There's a round 50 mm opening in the underside of an outdoor robot's electronics housing, and I need something to shut it. Take the middle of the opening, on the housing's outer face, as datum. The face is flat for 83 mm across. Four blind pilot holes, 10 mm deep, for 3.5 mm tapping screws lie on a 36 mm radius, at 45 degrees to the robot's axes; the screws go in from below.

The robot drives on wet grass and gets hosed down, to IP65. The closure carries nothing except the squeeze of its own seal. It will be taken off now and then, and must go back centred without fuss. Five a year.

The job is a watertight lid that can come off repeatedly, so I seal it with an O-ring, which survives reopening better than sealant. The lid is a printed ASA disc, 82 mm across and 4 thick, painted because printed layers can weep.

A 56 × 2 ring fits between the 50 mm opening and the screws. Its groove is 1.5 deep, which squeezes the cord by 25% once the disc seats hard on the housing. The groove ends at radius 30.5 and the 4 mm screw holes start at 34, so the screws stay outside the seal.

A 49.5 mm spigot enters the opening with 0.25 a side and centres the disc before the screws go in. It is a ring 3 mm thick with a chamfered end. The disc prints on its outer face, so the groove lies on top and needs no support.

The model, in build123d:

```python
"""Floor blank. z points up into the housing from the disc's outer face; the datum, on the housing's outer face, is at z = 4."""

import math
from build123d import *

CLEAR = {2.2: 2.6, 2.9: 3.4, 3.5: 4, 4.2: 4.8, 4: 4.5, 5: 5.5, 6: 6.6}
BLANK_D = 82
BLANK_T = 4
BLANK_OPENING = 50
BLANK_SCREW_R = 36
BLANK_RING = (56, 2)
UP = (0, 0, 1)
UNDER = (Align.CENTER, Align.CENTER, Align.MAX)


def seat(x, y, z, way=UP):
    """A place whose z looks along way; screws and holes go in against it."""
    return Plane((x, y, z), x_dir=(0, 1, 0) if way[0] else (1, 0, 0), z_dir=way).location


def level(points, z, way=UP):
    return [seat(x, y, z, way) for x, y in points]


def circle(radius, count, start=0):
    return [(radius * math.cos(a), radius * math.sin(a)) for a in (math.radians(start + 360 * k / count) for k in range(count))]


def drill(places, d, depth):
    with Locations(*places):
        Cylinder(d / 2, depth, align=UNDER, mode=Mode.SUBTRACT)


def rounded(corners, inset=0.0, plane=Plane.XY):
    """The face inside corners (x, y, radius), which run anticlockwise, drawn in by inset all round."""
    stops = []
    for before, here, after in zip(corners[-1:] + corners[:-1], corners, corners[1:] + corners[:1]):
        a, b = (Vector(here[:2]) - Vector(before[:2])).normalized(), (Vector(after[:2]) - Vector(here[:2])).normalized()
        point = Vector(here[:2]) + Vector(-a.Y - b.Y, a.X + b.X) * (inset / (1 + a.dot(b)))
        turn = math.atan2(a.cross(b).Z, a.dot(b))
        radius = here[2] and max(here[2] - math.copysign(1, turn) * inset, 0.8)
        run, rise = radius * math.tan(abs(turn) / 2), radius * (1 / math.cos(turn / 2) - 1)
        stops.append([point - a * run, point + (b - a).normalized() * rise, point + b * run] if radius else [point])
    edges = []
    for here, after in zip(stops, stops[1:] + stops[:1]):
        if len(here) > 1:
            edges.append(Edge.make_three_point_arc(*here))
        edges.append(Edge.make_line(here[-1], after[0]))
    return plane.from_local_coords(Face(Wire(edges)))


def turned(profile, mode=Mode.ADD):
    """Revolves corners (radius, z) or (radius, z, fillet) about z."""
    revolve(rounded([(*p, 0)[:3] for p in profile], plane=Plane.XZ), Axis.Z, mode=mode)


bore, cord = BLANK_RING
with BuildPart() as part:
    spigot = BLANK_OPENING / 2 - 0.25
    turned([(0, 0), (BLANK_D / 2 - 0.5, 0), (BLANK_D / 2, 0.5), (BLANK_D / 2, BLANK_T), (spigot, BLANK_T), (spigot, BLANK_T + 2.2), (spigot - 0.8, BLANK_T + 3), (spigot - 3, BLANK_T + 3), (spigot - 3, BLANK_T - 1.5), (0, BLANK_T - 1.5)])
    turned([(bore / 2 - 0.3, BLANK_T - 0.75 * cord), (bore / 2 + cord + 0.5, BLANK_T - 0.75 * cord), (bore / 2 + cord + 0.5, BLANK_T), (bore / 2 - 0.3, BLANK_T)], Mode.SUBTRACT)
    drill(level(circle(BLANK_SCREW_R, 4, 45), BLANK_T), CLEAR[3.5], BLANK_T)

result = part.part
```
